The upper half of a toy quadcopter's battery case must close for good over an ABS tray whose rim is 30.6 x 83.5 mm, with 1.0 walls and 2.2 corners. In mm from the middle of the rim's front edge (x left, y aft, z up), the cell is 26 wide, from y 20.5 to 75.5, with its top at z 5.3; a loose circuit board from y 1.2 to 18.2 has its top at z -3.8 and carries a socket at x ±5, y 1.2 to 7.6, up to z 2.4, which two 0.8 thick blades enter from the front at x ±2.5, up to z 1.2. The tray's left rim is open for a USB port from y 5 to 14.6. Three ribs inside each of its long walls, 1.2 wide at y 28.8, 48 and 67.3, rise 1.4 above the rim, with their outer faces at x ±14.25. The case slides under a ceiling at z 7.0 that ends at y 76.5, behind which fingers pull it out, and 100,000 a year are needed. A latch under the tray hooks 0.8 deep into the floor below the case.

A permanent joint to an ABS tray suggests the same ABS and an ultrasonic weld, with no screws near the cell. The moulded rim therefore carries a ridge 0.5 mm wide and 0.3 mm high that melts first. It is left out over the USB port.

The roof's inside is at z 5.75, which leaves 0.45 mm over the cell. Four slim posts hold the electronics down: two end 0.2 mm above the board and two 0.2 mm above the socket, so closing the lid does not load them. Tabs at both ends drop 1.2 mm into the tray and locate the lid lengthwise before welding. They stand clear of the cell. Sideways the tray's six ribs locate it, with 0.05 mm of play on each side.

Outside, two low ribs near the tail rise to z 6.9. With 0.1 mm left under the ceiling, the case cannot lift off its latch, which hooks 0.8 mm deep. Behind the ceiling's end, three cross ribs 1 mm high and short ribs on the sides give the fingers a hold. Two notches in the front wall let the blades in.

The model, in CadQuery:

```python
"""Battery lid, built where it sits in the aircraft: the middle of its rim's front edge is at (0, -15, 13)."""

import math
import cadquery as cq

DRAFT = 1.0
KEEL_Z = 20
TAIL_Y = 61.5
FIT = 0.1
PIN_X = 2.5
PIN_Z = 12.2
PIN_T = 0.8
PIN_H = 4
FUNNEL = 0.6
PACK_X = 15.3
PACK_FRONT = -15
PACK_BACK = 68.5
PACK_SEAM = 13
PACK_TOP = KEEL_Z - 0.25
PACK_WALL = 1.0
PACK_R = 2.2
PACK_PLAY = 0.1
RIDGE_W, RIDGE_H = 0.5, 0.3  # energy director on the lid's rim
GRIP_Y, GRIP_W, GRIP_H = (63, 65.2, 67.4), 1, 1
CHARGER_BACK = 3.2
CHARGER_Z = 8.2
CHARGER_T = 1.0
USB_Y = -5.2
SOCKET_FRONT = -13.8
SOCKET_BACK = -7.4
SOCKET_TOP = 15.4
SOCKET_Y = (SOCKET_FRONT + SOCKET_BACK) / 2
LATCH_ROOT = 44


def lean(height, draft=DRAFT):
    return height * math.tan(math.radians(draft))


def outline(w, l, r=0):
    """A flat rectangle with round corners."""
    face = cq.Sketch().rect(w, l)
    return face.vertices().fillet(r) if r else face


def block(x0, x1, y0, y1, z0, z1, r=0, draft=DRAFT):
    """A block with these sizes at z0, that narrows toward z1."""
    w, l, e = x1 - x0, y1 - y0, lean(abs(z1 - z0), draft)
    return (
        cq.Workplane("XY", origin=((x0 + x1) / 2, (y0 + y1) / 2, z0))
        .placeSketch(
            outline(w, l, r),
            outline(w - 2 * e, l - 2 * e, r and r - e).moved(cq.Location(cq.Vector(0, 0, z1 - z0))),
        )
        .loft(ruled=True)
    )


def post(x, y, z0, z1, d, draft=DRAFT):
    """A pin or hole of diameter d at z1, that widens toward z0."""
    return (
        cq.Workplane("XZ", origin=(x, y, 0))
        .polyline([(0, z0), (d / 2 + lean(abs(z1 - z0), draft), z0), (d / 2, z1), (0, z1)])
        .close()
        .revolve(360, (0, 0, 0), (0, 1, 0))
    )


def across(points, x0, x1):
    """A (y, z) outline, drawn out along x."""
    return cq.Workplane("YZ", origin=(x0, 0, 0)).polyline(points).close().extrude(x1 - x0)


def both(shape):
    """A feature of the left side, and that of the right."""
    return shape.union(shape.mirror("YZ"))


def pack_half(z1, wall=0.0):
    """The battery's case, from its seam to z1."""
    return block(wall - PACK_X, PACK_X - wall, PACK_FRONT + wall, PACK_BACK - wall,
                 PACK_SEAM - 0.1 * bool(wall), z1 - wall, PACK_R - wall)


room = pack_half(PACK_TOP, PACK_WALL).faces(">Z").edges().chamfer(0.4)
lid = pack_half(PACK_TOP).faces(">Z").edges().chamfer(0.5).cut(room)

# Tabs at both ends, clear of the cell, locate it lengthwise in the tray; posts hold the board and the socket down
for end, way in ((PACK_FRONT, 1), (PACK_BACK, -1)):
    y = end + way * (PACK_WALL + 0.1)
    tab = [
        (y - way * 0.4, PACK_TOP - 0.6),
        (y - way * 0.4, PACK_SEAM),
        (y, PACK_SEAM),
        (y, PACK_SEAM - 0.7),
        (y + way * 0.35, PACK_SEAM - 1.2),
        (y + way * 0.9, PACK_SEAM - 1.2),
        (y + way, PACK_TOP - 0.6),
    ]
    lid = lid.union(both(across(tab, 9, 10.2)))
for x, y in ((11.8, CHARGER_BACK - 1.4), (-12, SOCKET_Y)):
    lid = lid.union(post(x, y, PACK_TOP - 0.6, CHARGER_Z + CHARGER_T + 2 * FIT, 1.4, 0.6))
for x in (PIN_X, -PIN_X):
    lid = lid.union(post(x, SOCKET_Y, PACK_TOP - 0.6, SOCKET_TOP + 2 * FIT, 1.4, 0.6))

# Ribs that keep the pack from lifting off its latch, and those that the fingers grip
top = KEEL_Z - PACK_PLAY
rib = [(LATCH_ROOT - 4, PACK_TOP - 0.05), (LATCH_ROOT, top), (TAIL_Y, top), (TAIL_Y, PACK_TOP - 0.05)]
lid = lid.union(both(across(rib, 10, 11.5)))
for y in GRIP_Y:
    lid = lid.union(
        cq.Workplane("XY", origin=(0, y, PACK_TOP - 0.1))
        .box(18, GRIP_W, GRIP_H + 0.1, centered=(True, True, False))
    )
for y in GRIP_Y[:-1]:
    lid = lid.union(both(block(PACK_X - 0.6, PACK_X + GRIP_H, y - GRIP_W / 2 - 0.1, y + GRIP_W / 2 + 0.1,
                               PACK_SEAM, PACK_TOP - 1)))

# Energy director, which melts into the tray's rim
ridge = [
    block(inward - PACK_X, PACK_X - inward, PACK_FRONT + inward, PACK_BACK - inward,
          PACK_SEAM, PACK_SEAM - RIDGE_H, PACK_R - inward, draft)
    for inward, draft in (((PACK_WALL - RIDGE_W) / 2, 35), ((PACK_WALL + RIDGE_W) / 2, -35))
]
usb_notch = block(PACK_X - 1.3, PACK_X + 1, USB_Y - 4.8, USB_Y + 4.8,
                  CHARGER_Z + CHARGER_T - 0.2, PACK_SEAM + 0.2, draft=-0.6)
lid = lid.union(ridge[0].cut(ridge[1]).cut(usb_notch))

# Ways for the plug's blades
half = PIN_T / 2 + FUNNEL + 0.1
blade_notch = block(PIN_X - half, PIN_X + half, PACK_FRONT - 1, PACK_FRONT + 1.15,
                    PIN_Z + PIN_H / 2 + FUNNEL, PACK_SEAM - 0.5, draft=-0.6)
lid = lid.cut(both(blade_notch))

result = lid
```
